- Styled top of a toy stunt car that also drives upside down. Datum: car's centre at axle height, y aft, z up.
- It stands on a frame deck at z 7.3, whose edge is 62 mm wide and runs from y −62.2 to 60; the frame's edge should stand proud and take side knocks.
- 2.3 mm thread-forming screws rise through the deck at (±14.5, −44.5) and (±13, 52), ending at z 14.3. Rings on the deck there have a 5.2 mm bore.
- A smoked glazing part fills the windscreen, two lamps and two vents from inside. It has 2.2 mm holes at (0, −47.5), (0, −16.4) and (±19.4, 10.5), and must never come off.
- Keep clear: gear hoods to z 14.7 out to |x| 28.6; plugs and wires to z 21.6 near y 25 and y 32.
- Nothing above z 30; with the car inverted, the floor lies at z 35.
- Falls of 0.85 m in a 0.3 kg car. 200,000 a year.

ABS takes falls, and moulds well as a thin styled skin. The wall is 1.5 mm, parted at the rim. In the nose's four grooves, which are 0.2 to 0.4 mm deep, it thins to 1.1 mm. The back of each groove ends at y −60.9 at its top, z 14.4. Parallel to the nose's slope it would end at −60.2, and leave only about 0.6 mm near z 12. The roof stops at about z 29, which leaves nearly 6 mm to the floor when the car is inverted.

The rim lies 0.7 mm inside the frame's edge, and 0.4 mm at the nose, so a side knock meets the frame first. Four 5 mm bosses drop into the deck's rings and locate the shell. The screws enter them by 7 mm and stay hidden, since the pilots end under the skin.

The glazing must be permanent, so four 2 mm pegs pass its holes and are heat staked into 3.4 mm heads. That needs no screws or glue. The windows are cut along the mould's pull, without slides. Roof chevrons and scoops are sunk 0.5 mm, and the front wings stand 0.8 mm proud for relief.

The model, in build123d:

```python
"""Upper shell."""

import functools
import math
from build123d import *

WALL = 1.5
DRAFT = 1.0
RIB_DRAFT = 0.6
BOSS_D = 5.0
PILOT_D = 1.8
TYRE_R = 35
BAND = [(14.6, -62.2), (31, -54.4), (31, 54), (22, 60)]
BAND_H = 7.3
SHELL_SCREWS = [(sx * x, y) for x, y in ((14.5, -44.5), (13, 52)) for sx in (1, -1)]
SHELL_STEP = 0.7  # the band stands proud by this
SIDE_X, BLEND = 31, 2.5
UPPER_BODY = [(-64, 12.0, (12, 11.7), (26, 10.8), 10.0), (-56, 15.8, (14, 14.7), (27, 13.3), 12.3), (-48, 19.4, (17, 16.2), (27.5, 16.0), 14.5),
              (-39, 21.3, (17, 18.0), (27.5, 17.7), 15.9), (-28, 21.5, (17, 18.9), (27.3, 18.9), 16.6), (-14, 21.5, (18, 19.4), (27, 19.7), 16.8),
              (0, 22.0, (18, 20.7), (26, 20.6), 16.8), (15, 23.0, (17, 22.5), (25.5, 22.0), 16.4), (31, 22.6, (17, 22.2), (26, 21.3), 16.0),
              (47, 21.8, (17, 21.5), (26, 20.8), 15.8), (62, 20.6, (17, 20.3), (26, 19.6), 15.4)]
UPPER_CABIN = [(-50, (4.6, 22.0), (2.4, 22.3), 22.4), (-40, (6.8, 24.5), (4.6, 25.3), 25.6), (-30, (10.2, 23.9), (6.2, 27.1), 27.5),
               (-20, (13.4, 23.2), (7.6, 28.3), 28.8), (-10, (15.9, 22.6), (8.8, 28.6), 29.3), (0, (17.4, 22.1), (9.4, 27.7), 28.5),
               (10, (17.0, 21.0), (9.4, 25.5), 26.1), (21, (15.0, 19.0), (9.0, 21.6), 22.0)]
UPPER_DECK = [(15, (11.0, 20.6), (7.0, 21.4), 21.6), (24, (14.0, 21.4), (8.6, 24.3), 24.6), (33, (19.5, 21.0), (11.0, 24.9), 25.3),
              (43, (23.5, 20.2), (14.0, 23.7), 24.1), (53, (24.5, 19.4), (16.0, 21.9), 22.3), (62, (24.5, 18.6), (16.0, 20.9), 21.2)]
FENDER, FENDER_H = [(9.2, -41.6), (19.6, -48), (34, -54.8), (34, 24), (28, 19), (24, 8), (15, -6)], 0.8  # the front wings stand proud of the bonnet
CABIN_LEAN, CABIN_FOOT = 33, 12
CABIN_FRONT = ((-43.8, 20.7), (-41.4, 25.0))  # (y, z)
COWL_DIMPLE = (-42.4, 23.2, 2.4)  # y, z, diameter
UPPER_TAIL = ((50, 22.6), (59, 15.5))
NOSE_PLAN = [(14.6, -61.8), (14.6, -58.8), (10.5, -54.4), (0, -51.4)]
NOSE_ROOM = [(12.4, -59.4), (9.4, -55.4), (0, -53.2)]
NOSE_SIDE = [(-61.8, BAND_H), (-60.8, 13.2), (-57.8, 16.0), (-54.6, 18.0), (-50, 20.2), (-50, BAND_H)]
NOSE_GROOVES, GROOVE_W, GROOVE_DEPTH = (-9.2, -2.5, 2.5, 9.2), 0.8, 0.4
ROOF_CHEVRONS, ROOF_CHEVRON = (-14.0, -9.5), [(0, 0), (2.8, 0), (4.2, 1.1), (6.5, 1.1)]
ROOF_SCOOP = [(9.8, -0.4), (13.4, -2.6), (15.4, 5.6), (11.4, 10.2)]
WINDSCREEN = [(0, -40.6), (5.6, -40.4), (9.4, -30), (12.6, -20), (15.1, -10), (16.5, -1.2), (11.4, -5.6), (9.4, -13.5), (7.8, -19.8), (0, -20.4)]
HEADLAMP = [(15.0, -59.2), (28.4, -52.8), (18.4, -48.5), (13.1, -55.2)]
VENT, VENT_FRAME = [(14.8, 20.4), (19.4, 15.4), (24.8, 24), (24.2, 31.8)], 0.9
UPPER_STAKES = [(0, -47.5, 15.7), (0, -16.4, 25.4), (19.4, 10.5, 18.4), (-19.4, 10.5, 18.4)]
GLASS_SUNK = 0.5
PEG_D, STAKE_D, STAKE_H = 2.0, 3.4, 0.7
UP = (Align.CENTER, Align.CENTER, Align.MIN)


def both_sides(half):
    """A closed outline from its half at x >= 0."""
    return [*half, *((-x, *rest) for x, *rest in reversed(half) if x)]


def flipped(points):
    return [(-x, y) for x, y in reversed(points)]


def inset(points, by):
    """An anticlockwise outline with its edges moved inward: by one distance, or by one for each edge."""
    count, moved = len(points), []
    by = by if isinstance(by, list) else [by] * count
    for k, corner in enumerate(points):
        here = Vector(corner)
        a, b = (Vector(0, 0, 1).cross(edge).normalized() for edge in (here - Vector(points[k - 1]), Vector(points[(k + 1) % count]) - here))
        turn = a.cross(b).Z
        step = a * by[k] if abs(turn) < 1e-6 else Vector(by[k - 1] * b.Y - by[k] * a.Y, by[k] * a.X - by[k - 1] * b.X) / turn
        moved.append((here.X + step.X, here.Y + step.Y))
    return moved


def face(points, plane=Plane.XY):
    """A third number of a point is its corner's radius."""
    outline = Face(Wire.make_polygon([plane.from_local_coords(p[:2]) for p in points]))
    for x, y, radius in (p for p in points if len(p) == 3):
        outline = outline.fillet_2d(radius, [outline.vertices().sort_by_distance(plane.from_local_coords((x, y)))[0]])
    return outline


def lean(height, draft=DRAFT):
    return abs(height) * math.tan(math.radians(draft))


def prism(points, z0, z1, mode=Mode.ADD, draft=DRAFT):
    """An outline at z0, drawn to z1 and narrowing on the way."""
    solid = Solid.extrude(face(points, Plane.XY.offset(z0)), (0, 0, z1 - z0))
    if draft:
        sides = solid.faces().filter_by(Plane.XY, reverse=True)
        solid = solid.draft(sides, Plane((0, 0, z0), z_dir=(0, 0, z1 - z0)), draft)
    return merge([solid], mode)


def posts(places, d, z0, z1, mode=Mode.ADD, draft=RIB_DRAFT):
    """Round bosses or holes, d across at z1 and wider toward z0."""
    with BuildPart(mode=Mode.PRIVATE) as pins:
        with BuildSketch(Plane.XZ):
            Polygon(*sorted_round([(0, z0), (d / 2 + lean(z1 - z0, draft), z0), (d / 2, z1), (0, z1)]), align=None)
        revolve(axis=Axis.Z)
    return merge([Pos(x, y) * pins.part for x, y, *_ in places], mode)


def pilots(places, mouth, end, mode=Mode.SUBTRACT):
    """Holes for thread-forming screws, PILOT_D across at half their depth."""
    return posts(places, PILOT_D - lean(end - mouth, RIB_DRAFT), mouth, end, mode)


def sorted_round(points):
    """The same outline, anticlockwise."""
    area = sum(a[0] * b[1] - a[1] * b[0] for a, b in zip(points, [*points[1:], points[0]]))
    return points if area > 0 else points[::-1]


def merge(shapes, mode):
    solids = [solid for shape in shapes for solid in shape.solids()]
    return Part(solids) if mode == Mode.PRIVATE else add(solids, mode=mode)


def across(points, x0, x1, mode=Mode.ADD):
    """An outline in (y, z), drawn from x0 to x1."""
    return extrude(face(points, Plane.YZ.offset(x0)), abs(x1 - x0), dir=(x1 - x0, 0, 0), mode=mode)


def stroke(path, width):
    """The outline of a groove along a path."""
    sides = []
    for way in (path, path[::-1]):
        tail = Vector(way[0]) + Vector(0, 0, 1).cross(Vector(way[1]) - Vector(way[0]))
        head = Vector(way[-1]) + Vector(0, 0, 1).cross(Vector(way[-1]) - Vector(way[-2]))
        sides += inset([(tail.X, tail.Y), *way, (head.X, head.Y)], [0] + [-width / 2] * (len(way) - 1) + [0, 0])[1:-1]
    return sorted_round(sides)


def slope(line, depth=0):
    """The plane through two points (y, z), its normal to the left of the way from the first to the second, moved back by depth."""
    (y0, z0), (y1, z1) = line
    return Plane((0, y0, z0), x_dir=(1, 0, 0), z_dir=(0, z0 - z1, y1 - y0)).offset(-depth)


def blended(points, corners):
    """A closed wire through points, with the corners named by their numbers blended."""
    count, edges, ends = len(points), [], []
    for k, here in enumerate(points):
        reach = lambda other: here + (other - here).normalized() * min(BLEND, 0.4 * (other - here).length)
        ends.append((reach(points[k - 1]), reach(points[(k + 1) % count])) if k in corners else (here, here))
    for k, here in enumerate(points):
        if k in corners:
            edges.append(Edge.make_bezier(ends[k][0], here, ends[k][1]))
        edges.append(Edge.make_line(ends[k][1], ends[(k + 1) % count][0]))
    return Wire(edges)


def hull(sections, depth, soft):
    """A smooth loft along y through half sections that run from the foot to the middle, lowered by depth; soft: the corners that are blended."""
    wires = []
    for y, half in sections:
        outline = both_sides(half)
        last = len(outline) - 1
        wires.append(blended([Vector(x, y, z) for x, z in inset(outline, [depth] * last + [0])], [*soft, *(last - k for k in soft)]))
    return Solid.make_loft(wires)


def wings(rows, depth):
    return hull([(y, [(SIDE_X + 9, 0), (SIDE_X + 2, side - (crest[1] - side) * 2 / (SIDE_X - crest[0])), crest, valley, (0, middle)]) for y, middle, valley, crest, side in rows], depth, soft=(2, 3))


def cabin(rows, depth):
    foot = lambda sill: (sill[0] + lean(sill[1] - CABIN_FOOT, CABIN_LEAN), CABIN_FOOT)
    return hull([(y, [foot(sill), sill, edge, (0, middle)]) for y, sill, edge, middle in rows], depth, soft=(2, 3))


def shell_plan(depth):
    """A room reaches 1 past the rim."""
    past = 1 if depth else 0
    prism(inset(both_sides(BAND), SHELL_STEP + depth - lean(past)), BAND_H - past, TYRE_R, Mode.INTERSECT)


@functools.cache
def upper_skin(depth=0.0):
    """All that lies deeper than this under the shell's outer face."""
    canopy = cabin(UPPER_CABIN, depth).split(slope(CABIN_FRONT, depth), Keep.BOTTOM)
    with BuildPart(mode=Mode.PRIVATE) as skin:
        if not depth:
            add(wings(UPPER_BODY, -FENDER_H))
            merge([prism(outline, BAND_H, TYRE_R, Mode.PRIVATE, 0) for outline in (FENDER, flipped(FENDER))], Mode.INTERSECT)
        add(wings(UPPER_BODY, depth))
        add(canopy)
        add(cabin(UPPER_DECK, depth))
        shell_plan(depth)
        split(bisect_by=slope(UPPER_TAIL, depth), keep=Keep.BOTTOM)
    return skin.part


def upright(outlines, less, mode, z0=BAND_H + 3):
    """Windows as seen along the mould's pull."""
    return merge([prism(inset(outline, less), z0, TYRE_R, Mode.PRIVATE, 0) for outline in outlines], mode)


def upper_windows(less, mode):
    return upright([both_sides(WINDSCREEN), HEADLAMP, flipped(HEADLAMP), VENT, flipped(VENT)], less, mode)


def nose_block(depth, mode):
    """The raised, ribbed nose, or the room in it."""
    past = 1 if depth else 0
    with BuildPart(mode=Mode.PRIVATE) as nose:
        across(inset(sorted_round(NOSE_SIDE), [depth] * (len(NOSE_SIDE) - 1) + [-past]), -SIDE_X, SIDE_X)
        prism(both_sides(NOSE_ROOM if depth else NOSE_PLAN), BAND_H - past, NOSE_SIDE[-2][1] + 1, Mode.INTERSECT)
    return merge([nose.part], mode)


def pegs(stakes, staked):
    """Pegs through the glazing: with the heads that the hot tool forms, or as moulded, of the same volume."""
    with BuildPart(mode=Mode.PRIVATE) as peg:
        posts([(0, 0)], PEG_D, 2.9, 0 if staked else -STAKE_H * (STAKE_D / PEG_D) ** 2, draft=0)
        if staked:
            posts([(0, 0)], STAKE_D, 0, -STAKE_H, draft=0)
    merge([Pos(*at) * peg.part for at in stakes], Mode.ADD)


staked = True

outer, room, shallow, middle = upper_skin(), upper_skin(WALL), upper_skin(GLASS_SUNK), upper_skin(WALL / 2)
with BuildPart(mode=Mode.PRIVATE) as marks:  # chevrons on the roof, a shallow scoop behind each side window, and a sunk frame round each vent
    chevrons = [stroke([(x, y + at) for x, y in [*flipped(ROOF_CHEVRON[1:]), *ROOF_CHEVRON[1:]]], GROOVE_W) for at in ROOF_CHEVRONS]
    upright([*chevrons, ROOF_SCOOP, flipped(ROOF_SCOOP)], 0, Mode.ADD)
    upright([VENT, flipped(VENT)], -VENT_FRAME, Mode.ADD)
    add(shallow, mode=Mode.SUBTRACT)
with BuildPart(mode=Mode.PRIVATE) as holes:
    pilots(SHELL_SCREWS, BAND_H, UPPER_TAIL[0][1], Mode.ADD)
    add(room, mode=Mode.INTERSECT)
with BuildPart(mode=Mode.PRIVATE) as bosses:
    posts(SHELL_SCREWS, BOSS_D, TYRE_R, BAND_H)
    add(holes.part, mode=Mode.SUBTRACT)
    add(middle, mode=Mode.INTERSECT)
with BuildPart() as shell:
    add(outer)
    add(marks.part, mode=Mode.SUBTRACT)
    nose_block(0, Mode.ADD)
    add(room, mode=Mode.SUBTRACT)
    nose_block(WALL + 0.4, Mode.SUBTRACT)
    (foot, low), (knee, high) = NOSE_SIDE[:2]
    groove = across([(foot - 1, low), (foot + GROOVE_DEPTH, low), (knee + GROOVE_DEPTH - 0.5, high + 1.2), (foot - 1, high + 1.2)], -GROOVE_W / 2, GROOVE_W / 2, Mode.PRIVATE)  # its back is steeper than the nose, and leaves 1.1 of the wall
    merge([Pos(x, 0) * groove for x in NOSE_GROOVES], Mode.SUBTRACT)
    dimple_y, dimple_z, dimple_d = COWL_DIMPLE
    with Locations(Plane((0, dimple_y, dimple_z), z_dir=slope(CABIN_FRONT).z_dir).offset(-GROOVE_DEPTH / 2 - 0.1)):
        Cone(dimple_d / 2 - 0.6, dimple_d / 2 + 1.4, 1, align=UP, mode=Mode.SUBTRACT)
    upper_windows(0, Mode.SUBTRACT)
    add(bosses.part)
    pegs(UPPER_STAKES, staked)

result = shell.part
```
